A handwheel's folding crank should stay where the user puts it, upright or folded, without a latch. This sliding part, pressed by a spring, does that. Distances are from the crank's pivot.

- It slides on the crank's round shank, 5 mm across, which is free from 3 to 15.2.
- The wheel has two flat seats at right angles, each 3.5 mm from the pivot, which meet in an edge. The part bears on one with the crank upright and on the other with it folded.
- A slot 6.1 mm wide for the crank's foot runs through both seats and the edge, centred on the shank.
- The spring is 7.3 mm inside and 9.5 outside. It bears on the grip at 15.5 and gives 24 N when 11 mm long.
- When folded, the wheel's pocket leaves 6.3 mm below the shank's axis. The pocket is 17 mm wide, centred on the shank, and its corners beside the seat have a radius of 5.2 mm.
- Rain, condensation and bare hands.
- 5,000 a year.

Folding the crank makes this part climb over the edge between the two seats. Halfway, the edge is 3.5 x √2 = 4.95 mm from the pivot, so the sleeve is pushed back 1.45 mm against the spring and then snaps down on the other side. To start the movement takes about 24 N x 3.5 mm = 84 N mm, easy by hand but enough to stop the crank flopping.

The flange is 10 mm across and 1 mm thick. Where it meets the edge, 3.5 mm off centre, it is still 7.1 mm wide and spans the 6.1 mm slot.  It also clears the pocket's floor by 1.3 mm.

When folded, though, the flange does not sit flat in a pocket with 5.2 mm corners. They leave only 17 - 2 x 5.2 = 6.6 mm of flat seat, so the flange's rim rides on them, 5.2 - √(5.2² - 1.7²) = 0.29 mm off the seat. It touches level with the pivot, so the crank's first few degrees of lift meet little resistance. A smaller flange is no cure, because it needs 2 x √(3.5² + 3.05²) = 9.3 mm just to reach across the slot at the edge. The wheel's designer is therefore asked to cut the two corners beside this seat to a radius of 3 mm, which leaves 17 - 2 x 3 = 11 mm flat for the 10 mm flange. The climb and the 84 N mm above hold for that wheel, and the sleeve is drawn for it.

Above the flange, a 6.8 mm tube centres the spring. It makes the sleeve 5 mm long, which keeps the 5.1 mm bore from tilting on the shank.

It is a simple turned part, in 303 stainless because it sits in the open.

The model, in CadQuery:

```python
"""Crank sleeve. The spring presses its flange on the wheel, which holds the crank upright or folded.

z = 0 is the flange's seating face, 3.5 mm from the crank's pivot; +z points along the shank to the grip.
"""

import cadquery as cq

CRANK_D = 5

SLEEVE_BORE = CRANK_D + 0.1
FLANGE_D, FLANGE_TOP = 10, 1
SLEEVE_D, SLEEVE_TOP = 6.8, 5

result = (
    cq.Workplane("XY")
    .circle(FLANGE_D / 2)
    .extrude(FLANGE_TOP)
    .faces(">Z")
    .workplane()
    .circle(SLEEVE_D / 2)
    .extrude(SLEEVE_TOP - FLANGE_TOP)
    .faces(">Z")
    .workplane()
    .hole(SLEEVE_BORE)
)
```
